A watertight plug is locked to its socket by a hand-turned ring. The ring draws the socket's rim onto a soft gasket and must stay where it is left. z = 0 is the rear face of the plug's flange, positive toward the cable.

- Flange: Ø67.8, 2.5 mm thick, with two opposite gaps 32° wide down to Ø60.6. The ring is put on from behind and pulls on this flange.
- Behind it: a nose of Ø56, then a collar's face at z 2.2.
- Socket: two ramps of 4°. Lugs on the ring, at most 30° wide, reach in to Ø61.4 and catch at z -12.9 where they enter. Clear bore at least 68 mm.
- Room: 90 mm across.
- Worked with wet gloves, outdoors, in mud.
- 50,000 a year.

At this volume one PA6 injection moulding can hold the lugs, the grip and the bearing flange.

The rear flange is 1.8 mm thick in a 2.2 mm space, and its Ø56.5 bore runs on the Ø56 nose. It turns freely and still overlaps the plug's flange by more than 5 mm over most of the turn.

The lugs grow from 1.8 to 2.9 mm thick along their 4 degree faces. The slope, tan 4° = 0.07, is lower than the friction of plastic on plastic, so gasket pressure does not unwind the ring.

Those catching faces look rearward, where the flange would hide them from the tool. A window through the flange behind each lug lets steel reach them in a straight pull, without slides.

The body is 3 mm thick. Ten ribs and a Ø79 front rim give a wet glove something to turn.

CAD program (build123d, mm):

```python
"""Bayonet ring. z = 0 is its front rim, at z -14.7 of the brief when the ring pulls on the plug's flange."""

from math import radians, tan
from build123d import *

DRAFT = 0.6
SLOPE = tan(radians(DRAFT))
RING_L = 16.5
RING_R = 39.5
RING_BODY_R = 37.5
RING_BORE_R = 34.5
RING_RIM_T, RING_FLANGE_T = 2, 1.8
RING_RIBS, RING_RIB_W, RING_RIB_END = 10, 2.2, 14
LUG_ANGLE, LUG_ARC, LUG_R, LUG_T = 46, 30, 30.7, 1.8
RING_PLAY, RING_LEAD = 0.25, 0.4  # on the housing's nose
LUG_RAMP = 4  # degrees, self-locking
NOSE_R = 28


def outline(*corners, plane=Plane.XZ):
    """A sketch through (r, z) corners; a third number rounds that corner."""
    with BuildSketch(plane) as sketch:
        Polygon(*[c[:2] for c in corners], align=None)
        for r, z, radius in (c for c in corners if len(c) == 3):
            fillet(sketch.vertices().sort_by_distance((r, z, 0))[0], radius)
    return sketch.sketch


def sector(*corners, arc):
    """An outline revolved through arc, centred on +x."""
    with BuildPart() as part:
        revolve(outline(*corners).rotate(Axis.Z, -arc / 2), Axis.Z, arc)
    return part.part


def lug_window():
    """The room behind a bayonet lug, open through the ring's flange; its front face is the lug's ramp."""
    room = sector((LUG_R - 0.3, 0), (RING_BORE_R + 0.2, 0), (RING_BORE_R + 0.6, RING_L), (LUG_R - 0.6, RING_L), arc=LUG_ARC)
    return room.split(Plane(Rot(Z=-LUG_ARC / 2) * Pos(Z=LUG_T) * Rot(X=LUG_RAMP)))


flange, body_r, hole_r = RING_L - RING_FLANGE_T, RING_BODY_R - RING_L * SLOPE, NOSE_R + RING_PLAY
with BuildPart() as rib:
    with BuildSketch(Plane.XY.offset(RING_RIM_T)):
        with Locations((RING_R - 1.65, 0)):
            Trapezoid(RING_RIB_W + 1.6, 3, 75, rotation=-90)
    extrude(amount=RING_L - RING_RIM_T, taper=DRAFT)
    split(bisect_by=Plane((RING_R, 0, RING_RIB_END), z_dir=(-2, 0, -3)))
with BuildPart() as ring:
    revolve(outline(
        (RING_BORE_R, 0), (RING_R, 0, 0.5), (RING_R, RING_RIM_T), (RING_BODY_R, RING_RIM_T + 1.5), (body_r, RING_L, 0.8),
        (hole_r + RING_LEAD, RING_L), (hole_r, RING_L - RING_LEAD), (hole_r, flange),
        (RING_BORE_R - flange * SLOPE, flange, 0.4)), Axis.Z)
    with PolarLocations(0, RING_RIBS, LUG_ANGLE):
        add(rib.part)
    lug = sector((LUG_R, 0), (RING_BORE_R + 1, 0), (RING_BORE_R + 1, 2 * LUG_T), (LUG_R, 2 * LUG_T), arc=LUG_ARC)
    window = lug_window()
    with PolarLocations(0, 2, LUG_ANGLE):
        add(lug)
        add(window, mode=Mode.SUBTRACT)

result = ring.part
```
